- In a prosthetic thumb's push-button lock, this part steadies the spindle and ends the button's travel.
- Datum: the inner face of the steel lock socket, z positive out of the socket.
- Socket: bore 21.5 mm H7, 2.7 mm deep, outside 23.5 mm. The part has to stay in it without turning or creeping.
- The spindle's toothed ring, 21 mm across, comes from inside the socket and must be stopped at z −1.0, within 0.1 mm.
- Behind the ring the spindle has a square with rounded corners, 13.45 mm across them. It slides through 1.7 mm, turns, and needs side support.
- A turning plate begins at z 0.7 and mustn't be touched.
- Loads: a finger's push on the button, and about 100 N sideways from a knock on the thumb.
- Twenty a year.

One stepped ring can be both stop and bearing. A spigot goes 1 mm into the socket, and its end face stops the toothed ring, steel on steel. A flange of 23.5 mm, as wide as the socket, sets that depth when it is pressed home. The flange is 0.5 mm thick, which leaves 0.2 mm to the turning plate.

The spigot is 21.55 mm across, js7, so it is 0.02 to 0.06 mm tight in the H7 bore. The press fit needs no screw or glue near the teeth. A 0.2 mm chamfer starts it.

The 13.5 mm bore guides the square's corners with 0.05 mm of play. A 0.3 mm chamfer on the side where the spindle enters helps it in.

It is turned from 303 bar, which cuts cleanly and doesn't rust from handling. Spigot and bore are cut in one chucking, so they run true and the spindle stays centred in the socket.

CAD program (CadQuery, mm):

```python
"""Thrust disc. The spindle's outer bearing, and the button's stop: pressed into the socket, it ends a push when the toothed ring is past the socket's teeth.

Here z = 0 is the spigot's end face, which is z -1.0 from the socket's inner face; z points the same way, out of the socket."""

import cadquery as cq

CHAMFER = 0.3
THRUST_D = 23.5
THRUST_T = 1.5
SPIGOT_D, SPIGOT_L, SPIGOT_EDGE = 21.55, 1, 0.2  # the thrust disc is pressed into the socket's bore, 0.02 to 0.06 tight
THRUST_BORE = 13.5

disc = (
    cq.Workplane("XY")
    .circle(SPIGOT_D / 2)
    .extrude(SPIGOT_L)
    .faces("<Z")
    .edges()
    .chamfer(SPIGOT_EDGE)
    .faces(">Z")
    .workplane()
    .circle(THRUST_D / 2)
    .extrude(THRUST_T - SPIGOT_L)
    .faces(">Z")
    .workplane()
    .hole(THRUST_BORE)
    .faces("<Z")
    .edges(cq.selectors.RadiusNthSelector(0))
    .chamfer(CHAMFER)
)

result = disc
```
